When one of our vehicles is dead, someone has to pull it away by two grab handles. Each handle is a bent bar with M6 threads, 12 mm deep, in its two feet, 146 mm apart. The feet are 15.9 mm in diameter and stand on a sheet steel wall 1.52 mm thick. Screws come from behind the wall.

The wall alone would buckle under a hard pull, so we want something behind it that spreads the load. Reckon with 500 N on one handle, straight out from the wall.

Behind the wall there are 18 mm before the next frame post, screw heads included. To one side of the handle's line another sheet runs 22 mm away. There are two handles on a vehicle, so 120 of these a year. Indoor use, out of sight.

One strip behind both feet does more than two washers: it ties the screws together, so the wall between them can't fold. It is laser cut from 4.76 mm mild steel, tumbled and zinc plated, with no further work.

The strip is 30 mm wide and 180 mm long, so it reaches 17 mm past each screw. A pull at the handle's middle puts 250 N on each screw, and that now presses on a broad strip of wall instead of the 10 mm ring under a screw head. Half the width is 15 mm, which leaves 7 mm to the neighbouring sheet.

The thickness also suits the screws. Strip and wall together are 6.3 mm, so an M6 × 16 screw reaches 9.7 mm into the 12 mm thread. With its 6 mm head the whole stack stands about 11 mm behind the wall, inside the 18 mm. Two 6.6 mm holes match the feet. The corners are rounded by 4 mm.

CAD program (CadQuery, mm):

```python
"""Handle backing."""

import cadquery as cq

PLATE_5 = 4.76
CLEAR = {3: 3.4, 4: 4.5, 5: 5.5, 6: 6.6, 8: 9, 10: 11}
HANDLE_SPAN = 146


def make_handle_backing():
    return (
        cq.Workplane("XY")
        .rect(30, HANDLE_SPAN + 34)
        .pushPoints([(0, -HANDLE_SPAN / 2), (0, HANDLE_SPAN / 2)])
        .circle(CLEAR[6] / 2)
        .extrude(PLATE_5)
        .edges("|Z and (<X or >X)")
        .fillet(4)
    )


result = make_handle_backing()
```
